This is the top of a sliding cabinet shelf: it carries 20 kg of loose gear, up to 360 by 600 mm and spread evenly, takes 150 N of leaning on its front edge, lets air rise from below, and gives fingers a hold to pull it without reaching more than 20 mm ahead of the cabinet's posts. It hangs between two slide rails 15 mm high, with flat faces 406 mm apart, centred 14 mm below the top surface; each has M4 studs standing 6.8 mm inward at 74.8, 334.8 and 564.8 mm from the tray's front, and rivet ends 4.5 mm wide and 0.9 mm proud at 351.5 and 363.5 mm. The shelf has 43.6 mm of height in a dry room, a bonding lead with an M4 ring joins it at the rear, and 10,000 are needed a year.

A broad plate under an even load needs edges that stiffen it, so I fold 1.5 mm DC01 sheet with a flange 28 mm deep down each of its four sides. The side flanges put the studs at mid-height.

The front flange ends in a hem turned up inside, 402 mm wide. Fingers pull on a rounded double edge, and nothing stands ahead of the flange.

For air there are 45 slots, 50 by 7 mm, all at 45 degrees, so one turret tool punches them. The corners are relieved 3.9 mm from each side, which keeps the bends from tearing into each other.

Stud holes are 5 mm, for M4 with room for powder coat. Holes of 7 mm clear the rivet ends, so the rails lie flat. A 4 mm hole in the rear flange takes a press-in stud for the bonding lead. The sheet is punched, folded, then powder coated.

The model, in FreeCAD:

```python
"""Tray. Centred, with its top at z = 0."""

import FreeCAD as App
import Part
from FreeCAD import Vector

M4 = 4
M4_LOOSE = 5
HEAD_ROOM = 7
SHEET, BEND_R = 1.5, 1.5
FOLD = SHEET + BEND_R
RELIEF, SEAM = 0.9, 0.3  # past a bend, and between two flanges
TRAY_W = 406  # over the side flanges, which lie against the rails' flat faces
TRAY_D, TRAY_H, TRAY_Y = 700, 28, -602
VENT_L, VENT_W, VENT_ANGLE = 50, 7, -45
VENT_PITCH, VENT_COUNT = (82, 76.5), (5, 9)
HEM_R, HEM_LEG, HEM_W = 0.75, 7, TRAY_W - 4  # inside the front flange, where the fingers pull
HEM_FOLD = SHEET + HEM_R
EARTH_X = 160  # a stud in the rear flange, for the cabinet's bonding lead
STRIP = 1.2
MIDDLE_T = 1.5
STAGE = 300  # travel of each of the two stages
OUTER_Y = 4
MIDDLE_Y = OUTER_Y - STAGE
INNER_Y = MIDDLE_Y - STAGE - STRIP
LEVER_X = STRIP + STAGE + MIDDLE_T
RIVETS = [44, 56]
STUDS = [70, 330, 560]  # from the rails' fronts, which lie 4.8 behind the tray's
INNER_IN_TRAY = INNER_Y - TRAY_Y - TRAY_D / 2
TRAY_HOLES = [(INNER_IN_TRAY + x, M4_LOOSE) for x in STUDS] + [(INNER_IN_TRAY + LEVER_X + x, HEAD_ROOM) for x in RIVETS]


def centred_box(width, depth, height, centre):
    corner = centre - Vector(width / 2, depth / 2, height / 2)
    return Part.makeBox(width, depth, height, corner)


def rounded_block(width, depth, height, radius):
    """A block standing at the tray's lower edge, with its top edges rounded."""
    block = Part.makeBox(width, depth, height, Vector(-width / 2, -depth / 2, -TRAY_H))
    top = max(block.Faces, key=lambda face: face.CenterOfMass.z)
    return block.makeFillet(radius, top.Edges)


tray = rounded_block(TRAY_W, TRAY_D, TRAY_H, FOLD).cut(
    rounded_block(TRAY_W - 2 * SHEET, TRAY_D - 2 * SHEET, TRAY_H - SHEET, BEND_R)
)

corners = [(i, j) for i in (-1, 1) for j in (-1, 1)]

# corner reliefs
relief = 2 * (FOLD + RELIEF)
for i, j in corners:
    tray = tray.cut(centred_box(relief, relief, relief, Vector(i * TRAY_W / 2, j * TRAY_D / 2, 0)))

# corner seams
for i, j in corners:
    centre = Vector(i * (TRAY_W - SHEET) / 2, j * (TRAY_D - 2 * SHEET - SEAM) / 2, 0)
    tray = tray.cut(centred_box(SHEET, SEAM, 2 * TRAY_H, centre))

# the hem takes the place of the front flange's edge
tray = tray.cut(
    centred_box(TRAY_W, SHEET, 2 * HEM_FOLD, Vector(0, (SHEET - TRAY_D) / 2, -TRAY_H))
)


def hem_point(y, z):
    return Vector(-HEM_W / 2, y - TRAY_D / 2, z + HEM_FOLD - TRAY_H)


outer_start = hem_point(0, 0)
outer_end = hem_point(2 * HEM_FOLD, 0)
outer_tip = hem_point(2 * HEM_FOLD, HEM_LEG)
inner_tip = hem_point(2 * HEM_FOLD - SHEET, HEM_LEG)
inner_end = hem_point(2 * HEM_FOLD - SHEET, 0)
inner_start = hem_point(SHEET, 0)
profile = Part.Wire([
    Part.Arc(outer_start, hem_point(HEM_FOLD, -HEM_FOLD), outer_end).toShape(),
    Part.LineSegment(outer_end, outer_tip).toShape(),
    Part.LineSegment(outer_tip, inner_tip).toShape(),
    Part.LineSegment(inner_tip, inner_end).toShape(),
    Part.Arc(inner_end, hem_point(HEM_FOLD, -HEM_R), inner_start).toShape(),
    Part.LineSegment(inner_start, outer_start).toShape(),
])
curl = Part.Face(profile).extrude(Vector(HEM_W, 0, 0))
tray = tray.fuse(curl)

a, r = (VENT_L - VENT_W) / 2, VENT_W / 2
slot = Part.Wire([
    Part.LineSegment(Vector(-a, -r, 0), Vector(a, -r, 0)).toShape(),
    Part.Arc(Vector(a, -r, 0), Vector(a + r, 0, 0), Vector(a, r, 0)).toShape(),
    Part.LineSegment(Vector(a, r, 0), Vector(-a, r, 0)).toShape(),
    Part.Arc(Vector(-a, r, 0), Vector(-a - r, 0, 0), Vector(-a, -r, 0)).toShape(),
])
vent = Part.Face(slot).extrude(Vector(0, 0, -SHEET))
vent.rotate(Vector(0, 0, 0), Vector(0, 0, 1), VENT_ANGLE)
vents = [
    vent.translated(Vector(
        (i - (VENT_COUNT[0] - 1) / 2) * VENT_PITCH[0],
        (j - (VENT_COUNT[1] - 1) / 2) * VENT_PITCH[1],
        0,
    ))
    for i in range(VENT_COUNT[0])
    for j in range(VENT_COUNT[1])
]
tray = tray.cut(vents)

for y, size in TRAY_HOLES:
    tray = tray.cut(
        Part.makeCylinder(size / 2, TRAY_W, Vector(-TRAY_W / 2, y, -TRAY_H / 2), Vector(1, 0, 0))
    )

tray = tray.cut(
    Part.makeCylinder(M4 / 2, SHEET, Vector(EARTH_X, TRAY_D / 2, -TRAY_H / 2), Vector(0, -1, 0))
)

result = tray.removeSplitter()
Part.show(result)
```
